- Two glass panels slide past each other, 19 mm between their middle planes. Each carries one of these stops at mid-length, and the two stops meet.
- Purpose: finger pulls on the frames must not run behind the other panel. The panels' middles may come no closer than 50 mm. Other stops act at 60 mm, so these must act below that.
- Datum: the carrying panel's top edge and middle plane.
- Seat: an upright aluminium face, 3 mm from the middle plane toward the other panel and 13 mm high from the edge. Two #6 screws, 42 mm apart, enter it 6.5 mm up.
- The other panel's frame begins 13 mm from the middle plane. Its top edge may stand up to 7 mm higher or lower.
- Load: 14 kg panels meeting at up to 1 m/s. Their centres of mass lie about 650 mm below.
- Wet; 40,000 a year.

The length does the main job: two stops 55 mm long meet with the panels' middles 55 mm apart, inside the 50 to 60 mm window.

The stop is 9.5 mm thick, so it reaches 12.5 mm from its panel's middle plane and overlaps its partner by 6 mm. That leaves only 0.5 mm to the other panel's frame. So only a nose, 8 to 18 mm above the top edge, has the full reach, and it stays above the other frame even when that stands 7 mm high. Below the nose the stop is set back 2 mm and clears the frame by 2.5 mm.

It is moulded in firm TPE, 90 Shore A, to soften the blow. The screw heads sit in deep counterbores on a 3 mm floor. A hollow between them and another along the nose even out the walls.

The blow lands far above the centres of mass, so fast panels will hop. The safe speed must be tested.

CAD program (FreeCAD, mm):

```python
"""Panel stop. Its screws lie on the x axis, its nose toward +y.

y = 0 is 6.5 mm above the carrying panel's top edge, with +y up; z = 0 is the seat, 3 mm from that panel's middle plane, with +z toward the other panel.
"""

import math

import FreeCAD as App
import Part
from FreeCAD import Vector

FINE_DRAFT = 0.5
NO6_HOLE = 3.8
STOP_L, STOP_H, STOP_T, STOP_FLOOR, STOP_PITCH, STOP_BORE, STOP_WEB = 55, 17.5, 9.5, 3, 42, 7.4, 3
STOP_TOP, STOP_NOSE_H, STOP_RELIEF, STOP_CORE = 11.5, 10, 2, 2.5  # set back under its nose, so that the other panel passes at any height setting
STOP_CORNER = 2

O = Vector(0, 0, 0)
Z = Vector(0, 0, 1)


def drafted_bar(length, bottom, top, height):
    """Bar along x, centred on the z axis, with its width going from bottom to top."""
    x = -length / 2
    profile = Part.makePolygon([
        Vector(x, -bottom / 2, 0),
        Vector(x, bottom / 2, 0),
        Vector(x, top / 2, height),
        Vector(x, -top / 2, height),
        Vector(x, -bottom / 2, 0),
    ])
    return Part.Face(profile).extrude(Vector(length, 0, 0))


def drafted_slot(length, width, y):
    """Hollow along x with round ends, length by width at the top, narrowing to the floor."""
    depth = STOP_T - STOP_FLOOR
    bottom = width - 2 * depth * math.tan(math.radians(FINE_DRAFT))
    straight = length - width
    end = Part.makeCone(bottom / 2, width / 2, depth, O, Z, 180)
    right = end.rotated(O, Z, -90).translated(Vector(straight / 2, 0, 0))
    left = end.rotated(O, Z, 90).translated(Vector(-straight / 2, 0, 0))
    slot = drafted_bar(straight, bottom, width, depth).multiFuse([left, right]).removeSplitter()
    return slot.translated(Vector(0, y, STOP_FLOOR))


inset = STOP_T * math.tan(math.radians(FINE_DRAFT))
corner_x = STOP_L / 2 - STOP_CORNER
corner_y = STOP_H / 2 - STOP_CORNER
along = drafted_bar(2 * corner_x, STOP_H, STOP_H - 2 * inset, STOP_T)
across = drafted_bar(2 * corner_y, STOP_L, STOP_L - 2 * inset, STOP_T).rotated(O, Z, 90)
corner = Part.makeCone(STOP_CORNER, STOP_CORNER - inset, STOP_T, O, Z, 90)
corners = [
    corner.rotated(O, Z, angle).translated(Vector(sx * corner_x, sy * corner_y, 0))
    for angle, sx, sy in ((0, 1, 1), (90, -1, 1), (180, -1, -1), (270, 1, -1))
]
stop = along.multiFuse([across] + corners).removeSplitter()
stop = stop.translated(Vector(0, STOP_TOP - STOP_H / 2, 0))

relief = Part.makeBox(  # relief for the other panel's rail
    STOP_L, STOP_H, STOP_RELIEF,
    Vector(-STOP_L / 2, STOP_TOP - STOP_NOSE_H - STOP_H, STOP_T - STOP_RELIEF),
)
stop = stop.cut(relief)

# a hollow between the screws' counterbores, and one along the nose
stop = stop.cut(drafted_slot(STOP_PITCH - STOP_BORE - 2 * STOP_WEB, STOP_BORE, 0))
stop = stop.cut(drafted_slot(STOP_L - 2 * STOP_WEB, STOP_CORE, STOP_TOP - STOP_WEB - STOP_CORE / 2))

bore_depth = STOP_T - STOP_FLOOR
bore_bottom = STOP_BORE / 2 - bore_depth * math.tan(math.radians(FINE_DRAFT))
for x in (-STOP_PITCH / 2, STOP_PITCH / 2):
    stop = stop.cut(Part.makeCone(bore_bottom, STOP_BORE / 2, bore_depth, Vector(x, 0, STOP_FLOOR)))
    stop = stop.cut(Part.makeCylinder(NO6_HOLE / 2, STOP_T, Vector(x, 0, 0)))

result = stop
Part.show(result)
```
